Design the foot that holds a 9.5 kg open transformer to a cabinet plate, one at the front of the core and an identical one at the rear, 4,000 a year. Taking the plate's surface and the core's middle as datum, the foot has its back 21.1 mm out, against the core, and is held by two M4 bolts at ±60 mm, 17 mm above the plate; the core starts 2 mm above the plate and the coils overhang the foot from 32 mm up. At one of the two bolts an earth strap of 0.1 mm copper foil, 20 mm wide, is clamped between foot and core. The plate has M6 holes at 160 x 71 mm for screws with 12 mm washers, and the unit may take 200 mm in length and 110 mm in depth. On a vertical plate the worst screw pulls with 53 N. At the front, insulating bushes with 5.2 mm shoulders sit under the bolt heads so that bolts and frame close no turn round the flux, and the rear foot takes a clinched M4 earth stud midway between the bolts.

An angle joins the upright core face to the plate with one bend, so the foot is laser-cut from 2 mm DC01, bent to an inner radius of 2 mm and zinc plated.

The upright is 30 mm high and stops 2 mm below the coils. The sole turns outward, where the screws are. Its 8 x 12 mm slots let an M6 screw shift 3 mm across and 1 mm along. At either limit the 12 mm washer still lies on flat metal, thanks to a sole 24 mm wide and 176 mm long.

A screw pulls 12.4 mm from the upright. Counting only 22 mm of the foot's length, the stress is 53 x 12.4 / (22 x 2² / 6) = 45 MPa, well below yield.

The 5.5 mm bolt holes take the bushes' shoulders at the front and plain bolts at the rear. The 4 mm stud hole is in both feet, so one blank serves both places. The upright tapers to 150 mm, the core's length.

The part in OpenSCAD (millimetres):

```openscad
// Foot. Its back lies on y = 0 and its sole on z = 0.

$fn = 96;
eps = 0.01;

LIMB = 30;
COIL_PITCH = 2 * LIMB;
CORE_L = 5 * LIMB;
STACK = 42;
CORE_Z = 2;  // the core hangs clear of the mounting plate
THREAD = 4;
LOW_BOLT_Z = CORE_Z + LIMB / 2;
BUSH_HOLE = 5.5;
STRAP_T = 0.1;
FRAME_Y = STACK / 2 + STRAP_T;  // from the core's middle to the foot's back; beside the earth strap's foil the bolts draw it onto the core
FRAME_L = 176;
FOOT_T = 2;
FOOT_W = 24;
FOOT_H = 30;
SLOT_W = 8;
SLOT_L = 12;
FIXING_X = 160;  // slots for M6 screws with washers in the mounting plate
FIXING_Y = 71;
SLOT_Y = FIXING_Y / 2 - FRAME_Y;

// A closed outline from its right half.
function mirrored(half) =
    concat(half, [for (i = [len(half) - 1 : -1 : 0]) [-half[i][0], half[i][1]]]);

// Points of a quarter bend about the common centre of its two radii.
function bend(r) =
    [for (i = [0 : $fn / 4])
        let (a = 180 + i * 360 / $fn)
        [2 * FOOT_T + r * cos(a), 2 * FOOT_T + r * sin(a)]];

module section() {
    inner = bend(FOOT_T);
    polygon(concat(
        bend(2 * FOOT_T),
        [[FOOT_W, 0], [FOOT_W, FOOT_T]],
        [for (i = [len(inner) - 1 : -1 : 0]) inner[i]],
        [[FOOT_T, FOOT_H], [0, FOOT_H]]
    ));
}

module bolt_hole(d) {
    translate([0, -eps, LOW_BOLT_Z])
        rotate([-90, 0, 0])
            cylinder(d = d, h = FOOT_T + 2 * eps);
}

module slot() {
    translate([0, SLOT_Y, -eps])
        linear_extrude(FOOT_T + 2 * eps)
            hull()
                for (s = [-1, 1])
                    translate([0, s * (SLOT_L - SLOT_W) / 2])
                        circle(d = SLOT_W);
}

difference() {
    intersection() {
        rotate([90, 0, 90])
            linear_extrude(FRAME_L, center = true)
                section();
        // the upright narrows to the length of the core
        translate([0, FOOT_W + eps, 0])
            rotate([90, 0, 0])
                linear_extrude(FOOT_W + 2 * eps)
                    polygon(mirrored([[FRAME_L / 2, 0], [FRAME_L / 2, 2 * FOOT_T], [CORE_L / 2, FOOT_H]]));
    }
    bolt_hole(THREAD);  // takes the earth stud in the rear foot
    for (s = [-1, 1]) {
        translate([s * COIL_PITCH, 0, 0])
            bolt_hole(BUSH_HOLE);
        translate([s * FIXING_X / 2, 0, 0])
            slot();
    }
}
```
